One of four cranks that push a vehicle's wheel carriers down, this shaft turns in two taper roller bearings of 30 mm bore, whose outer faces are 49 mm apart. From the outer of those faces, a 0.3 mm sealing ring and then a track roller lie outward, the roller's near side at 19 mm on a 12.01 mm pin that is pressed in 16 mm deep at a 17.5 mm throw; inward, a gear of 30 mm bore sits from 51 to 73 mm on a square-ended 8 x 7 x 22 key in line with the pin, and an M12 x 20 screw with a 3 mm washer clamps it. A second roller, which raises a deck, sits on the gear's inner face at a 30 mm throw, its middle at 85.5 mm. The track roller pushes with 4.5 kN down and about as much sideways, the deck roller carries 3.7 kN, the gear, on a 95 mm pitch circle, brings 130 N m, or 720 in a jam, and screw heads come within 34.5 mm of the axis.

The roller overhangs its bearing and the load swings from side to side, so the shaft and its crank disc are one piece. It is turned from heat-treated 42CrMo4, with the journal ground.

The disc is 60 mm across, which leaves 6.5 mm of steel outside the pin and clears the screw heads by 4.5 mm. It is 18 mm thick. The pin's hole is 11.97 mm for the press fit and stops 1.5 mm short of the disc's back. A 42 mm shoulder holds the sealing ring against the bearing. If the journal ran straight into that shoulder, the grinding wheel would leave a radius there, which would keep the ring from lying flat. So the journal has a relief groove at the shoulder, 2 mm wide and 0.3 mm deep. Over the groove the ring can lie 0.3 mm off centre, but its rim still runs on the bearing's outer ring.

The track roller's two loads together are 6.3 kN. At the outer bearing's load centre, 30 mm away, they bend the 30 mm journal with 190 N m, or 71 MPa; the relief groove, which is nearer the roller, sees as much. At the other end, the deck roller and the gear's teeth bend the 26 mm core at the key seat, hollow for the M12 thread, with up to 160 N m, or 97 MPa.

In a jam, 720 N m twists that core to about 220 MPa. At the 17.5 mm throw it also puts 41 kN on the track roller, which bends the journal to 465 MPa, or 530 in the groove together with the twist. Toward the ends of the stroke the lever is shorter and the push could be greater, but the roller's pin, which yields at 900 MPa, folds at about 35 kN, while the journal bears 53.

If a deck jams instead, 720 N m puts 24 kN on its roller at the 30 mm throw. With the gear's teeth, that bends the core with up to 1020 N m, or 620 MPa. Higher in the lift the push could be greater, but there too the pin folds first, at about 21 kN. The steel yields at 650 MPa, so journal and core survive, the core only just.

The pins don't, and a plain key wouldn't. The gear presses on the short key with 730 MPa, which would crush plain key steel and shift the crank's timing, so the key's designer is asked for one of 42CrMo4, heat-treated to yield at 900 MPa. The pin, loaded 7.5 mm outside the disc, would see 1800 MPa and bend, and so would the deck roller's, which is as thick and loaded 12.5 mm outside the gear. After a jam, the bent pin and its roller must be renewed, and the shaft too if the pin's hole has opened.

The key seat is open at the tail. The shaft ends 0.5 mm inside the gear, so the M12 screw clamps the gear and not the shaft's end.

CAD program (build123d, mm):

```python
"""Crankshaft."""

from functools import cache
from build123d import *

CHANGE_STROKE = 35
EDGE = 0.5  # lead-in chamfer of turned pieces
JOURNAL_FIT = 0.01
DRAW_UP = 0.5  # an axle ends that far inside its stack, so that the end screw clamps it
B30206 = (30, 62, 17.25, 16, 14)
SHAFT_D = 25
KEY_W = 8
KEY_H = 7
KEY_SUNK = 4
PIN_SUNK = 16
PIN_BORE = 11.97
GEAR_W = 22
CARRIER_THROW = CHANGE_STROKE / 2
BLOCK_FLANGE = 11
BLOCK_DEEP = 38
CRANK_DISC_D, CRANK_DISC_T, CRANK_SHOULDER, CRANK_SHOULDER_D, CRANK_SPACER = 60, 18, 1, 42, 2
CRANK_SEAL = (30, 59.5, 0.3)
CRANK_RELIEF = (2, 0.3)  # groove at the journal's shoulder, for the grinding wheel: wide, deep
CRANK_THREAD = 22
X = Vector(1, 0, 0)
Z = Vector(0, 0, 1)


def frame(origin, z, x=None):
    return Plane(origin=origin, x_dir=x, z_dir=z).location


def stepped(start, outside, inside=(), edge=EDGE):
    """Half section of a turned piece from z = start: (diameter, z of its end) outside and inside, outer corners chamfered."""
    def run(steps):
        ends = [start, *(z for _, z in steps)]
        return [Vector(d / 2, z) for (d, end), begin in zip(steps, ends) for z in (begin, end)]
    corners = run(outside) + run(inside or [(0, outside[-1][1])])[::-1]
    points = []
    for a, b, c in zip(corners[-1:] + corners, corners, corners[1:] + corners[:1]):
        size = min(edge, (b - a).length / 2.5, (c - b).length / 2.5)
        if size >= 0.25 and b.X and (b - a).cross(c - b).Z > 0:
            points += [b + (a - b).normalized() * size, b + (c - b).normalized() * size]
        else:
            points.append(b)
    return section_of(points)


def section_of(points):
    """A half section (r, z), ready to be revolved about Z."""
    with BuildSketch(mode=Mode.PRIVATE) as sketch:
        Polygon(*points, align=None)
    return Plane.XZ * sketch.sketch_local


def key_seat(z, length, d=SHAFT_D):
    """Outline of a key's seat on the +x side of a shaft, on its floor; extrude it outward."""
    with BuildSketch(mode=Mode.PRIVATE) as sketch:
        SlotOverall(length, KEY_W, rotation=90)
    return Plane.YZ.offset(d / 2 - KEY_SUNK) * Pos(0, z) * sketch.sketch_local


CRANK_JOURNAL = B30206[0] + JOURNAL_FIT
CRANK_FACE = BLOCK_FLANGE + CRANK_SHOULDER + CRANK_DISC_T
CRANK_END = -BLOCK_DEEP - CRANK_SPACER - GEAR_W  # the gear's inner face
CRANK_KEY_SEAT = (CRANK_END + GEAR_W / 2, GEAR_W + KEY_W)  # open at the shaft's end, for a square-ended key


@cache
def make_crankshaft():
    """z = 0 lies 11 inward of the outer bearing's outer face, and z runs outward. The disc carries the track roller, in line with the keyway.
    A screw in the tail clamps the gear, the bearings' inner rings, the tube between them and their sealing rings."""
    shoulder = BLOCK_FLANGE + CRANK_SEAL[2]
    with BuildPart() as part:
        revolve(stepped(CRANK_END + DRAW_UP, [(CRANK_JOURNAL, shoulder - CRANK_RELIEF[0]), (CRANK_JOURNAL - 2 * CRANK_RELIEF[1], shoulder), (CRANK_SHOULDER_D, BLOCK_FLANGE + CRANK_SHOULDER), (CRANK_DISC_D, CRANK_FACE)]), Axis.Z)
        with Locations((CARRIER_THROW, 0, CRANK_FACE)):
            Hole(PIN_BORE / 2, PIN_SUNK + EDGE)
        with Locations(frame((0, 0, CRANK_END + DRAW_UP), -Z)):
            Hole(12 / 2, CRANK_THREAD)
        extrude(key_seat(*CRANK_KEY_SEAT, B30206[0]), amount=KEY_H, dir=X, mode=Mode.SUBTRACT)
    return part.part


result = make_crankshaft()
```
